- Floor and lower cassette bar of a sliding, tilting fibre drawer.
- Datum: bar's front face y = 0, rearward positive; x from the middle; z from the enclosure's underside. The floor's top is at z = 13.
- Cassettes: twelve 6 mm push-pin holes at z = 59, pitch 35.3.
- Cord guides: M4 screws from the front at z = 45.5, same pitch. The outer two are pivots with their own nuts.
- Trough: five M4 screws from below at y = 20, x = 0, ±70.6 and ±141.2.
- Spools: M4 studs at x = ±109.5, y = 127; 4 mm pegs 18 behind them.
- Runners: 5 mm wide bars welded underneath, outer faces at x = ±213.5.
- Upper frame: posts with inner faces at x = ±212, welded on.
- Trunk cables cross the rear edge and are tied there. An M4 earth stud is needed.
- Load: 40 N of cassettes and a 60 N hand 90 mm ahead of the bar, with the drawer held at y = 207 and 226.
- 4,000 a year.

Floor and bar are one bent sheet, so that the hand's load passes from the front into the floor without a joint. It is 1.5 mm DC01, turret punched because that also forms bridges and threaded collars, then bent, welded to the runners and the frame, and only then powder coated, with the collars' threads and the seats of the earth stud and the two spool studs masked.

The bar ends at z = 66, 7 mm above the push-pin centres, which leaves 4 mm of steel over each hole. Its ends turn back as laps for the frame's posts.

A 1.5 mm sheet holds only about two turns of M4 thread. Collars add 1.3 mm, for 2.8 mm in all, and save loose nuts behind the bar and on the floor. The two pivot holes stay plain at 4.5 mm.

The rear edge is rolled under in an open hem 8 mm high. It gives the cables a 4 mm outside radius instead of a cut edge, and ties the two runners together. Just ahead of it, two bridges 17 mm long rise 3 mm for cable ties.

The model, in CadQuery:

```python
"""Drawer plate. The drawer's floor; its front stands up as the lower cassette bar."""

import cadquery as cq

T, R = 1.5, 1.5  # thickness, inside radius of a bend
BEND = R + T
RELIEF = BEND + 0.5  # where a flange stops short of another bend
M4 = 4
M4_CLEAR = 4.5
PEG_HOLE = 4.4
COLLAR_H = 1.3  # of a tapped hole in the sheet
RAIL_X = 214.2
SIDE_PLAY = 0.7
DRAWER_X, PLATE_Z, PLATE_L, BAR_X = RAIL_X - SIDE_PLAY, 13, 224, 208
PLATE_X = DRAWER_X - 0.5  # its cut edges stay clear of the rails
REST_Y = 207  # rests on the front ends of the rails when the drawer is out
ARM_W = 5
HEM_R, HEM_L = 2.5, 8  # an open hem under the rear edge
HEM_X, HEM_Y = DRAWER_X - ARM_W, PLATE_L - HEM_R - T
TIE_X, TIE_Y, TIE = 108, 207, (17, 6, 3)
BAYS, PITCH = 12, 35.3
BAY_X = [(i - (BAYS - 1) / 2) * PITCH for i in range(BAYS)]
BAY_Z, BAY_D, BAY_RIM = 59, 6, 7  # for the cassettes' push pins
BAR_TOP = BAY_Z + BAY_RIM
MOUNT_Z = 45.5  # the row of the cord guides' screws
EARTH_Z = 26  # a bare stud behind the lower bar, for the installer's earth strap
POST_L = 25
LAP_Z = 17
SPOOL_X = 109.5
SPOOL_Y = 127
SPOOL_PEG = 18
SHELF_SCREW = 20
SHELF_HOLES = [(k * PITCH, SHELF_SCREW) for k in (-4, -2, 0, 2, 4)]


def facing(y):
    """The plane at y, with x to the right and z up; it looks forward."""
    return cq.Workplane("XZ", origin=(0, y, 0))


under = PLATE_Z - T
length, wide, high = TIE

plate = cq.Workplane("XY", origin=(0, RELIEF, under)).box(
    2 * PLATE_X, HEM_Y - RELIEF, T, centered=(True, False, False)
)
bar = (
    cq.Workplane("YZ")
    .moveTo(0, BAR_TOP)
    .lineTo(0, under + BEND)
    .tangentArcPoint((BEND, under), relative=False)
    .lineTo(REST_Y, under)
    .lineTo(REST_Y, PLATE_Z)
    .lineTo(BEND, PLATE_Z)
    .tangentArcPoint((T, under + BEND), relative=False)
    .lineTo(T, BAR_TOP)
    .close()
    .extrude(BAR_X, both=True)
)
plate = plate.union(bar)

# The hem ties the two runners together, and rounds the rear edge for the cables
hem_z = under - HEM_R
hem = (
    cq.Workplane("YZ")
    .moveTo(HEM_Y - HEM_L, PLATE_Z)
    .lineTo(HEM_Y, PLATE_Z)
    .threePointArc((PLATE_L, hem_z), (HEM_Y, hem_z - HEM_R - T))
    .lineTo(HEM_Y - HEM_L, hem_z - HEM_R - T)
    .lineTo(HEM_Y - HEM_L, hem_z - HEM_R)
    .lineTo(HEM_Y, hem_z - HEM_R)
    .threePointArc((HEM_Y + HEM_R, hem_z), (HEM_Y, under))
    .lineTo(HEM_Y - HEM_L, under)
    .close()
    .extrude(HEM_X, both=True)
)
plate = plate.union(hem)

# The bar's end turns back, as a lap for the post
lap_x, lap_y, lap_h = DRAWER_X - T, POST_L - BEND, BAR_TOP - LAP_Z
lap = (
    cq.Workplane("XY", origin=(0, 0, LAP_Z))
    .box(2 * lap_x, lap_y, lap_h, centered=(True, False, False))
    .edges("|Z and <Y")
    .fillet(BEND)
)
inside = (
    cq.Workplane("XY", origin=(0, T, LAP_Z))
    .box(2 * (lap_x - T), lap_y, lap_h, centered=(True, False, False))
    .edges("|Z and <Y")
    .fillet(R)
)
plate = plate.union(lap.cut(inside))

# Bridge for a cable tie
for x in (-TIE_X, TIE_X):
    slot = cq.Workplane("XY", origin=(x, TIE_Y, PLATE_Z - T / 2)).box(length, wide, T)
    bridge = (
        cq.Workplane("XZ", origin=(x, TIE_Y, PLATE_Z))
        .polyline(
            [
                (-length / 2, -T),
                (-length / 2, 0),
                (-length / 2 + high, high),
                (length / 2 - high, high),
                (length / 2, 0),
                (length / 2, -T),
                (length / 2 - high, high - T),
                (-length / 2 + high, high - T),
            ]
        )
        .close()
        .extrude(wide / 2, both=True)
    )
    plate = plate.cut(slot).union(bridge)

# Holes for a spool's stud and peg
floor = cq.Workplane("XY", origin=(0, 0, PLATE_Z))
for y, diameter in ((SPOOL_Y, M4), (SPOOL_Y + SPOOL_PEG, PEG_HOLE)):
    plate = plate.cut(
        floor.pushPoints([(-SPOOL_X, y), (SPOOL_X, y)]).circle(diameter / 2).extrude(-T)
    )

# Tapped collars for the screws of the cord guides and of the trough
finger_holes = [(x, MOUNT_Z) for x in BAY_X[1:-1]]
plate = (
    plate.union(facing(T).pushPoints(finger_holes).circle((M4 + T) / 2).extrude(-COLLAR_H))
    .union(floor.pushPoints(SHELF_HOLES).circle((M4 + T) / 2).extrude(COLLAR_H))
    .cut(facing(0).pushPoints(finger_holes).circle(M4 / 2).extrude(-(T + COLLAR_H)))
    .cut(
        cq.Workplane("XY", origin=(0, 0, under))
        .pushPoints(SHELF_HOLES)
        .circle(M4 / 2)
        .extrude(T + COLLAR_H)
    )
)

# A push-pin hole in each bay, the outer two cord guides' pivots and the earth stud's hole
plate = (
    plate.cut(facing(0).pushPoints([(x, BAY_Z) for x in BAY_X]).circle(BAY_D / 2).extrude(-T))
    .cut(
        facing(0)
        .pushPoints([(BAY_X[i], MOUNT_Z) for i in (0, -1)])
        .circle(M4_CLEAR / 2)
        .extrude(-T)
    )
    .cut(facing(0).center(0, EARTH_Z).circle(M4 / 2).extrude(-T))
)

result = plate
```
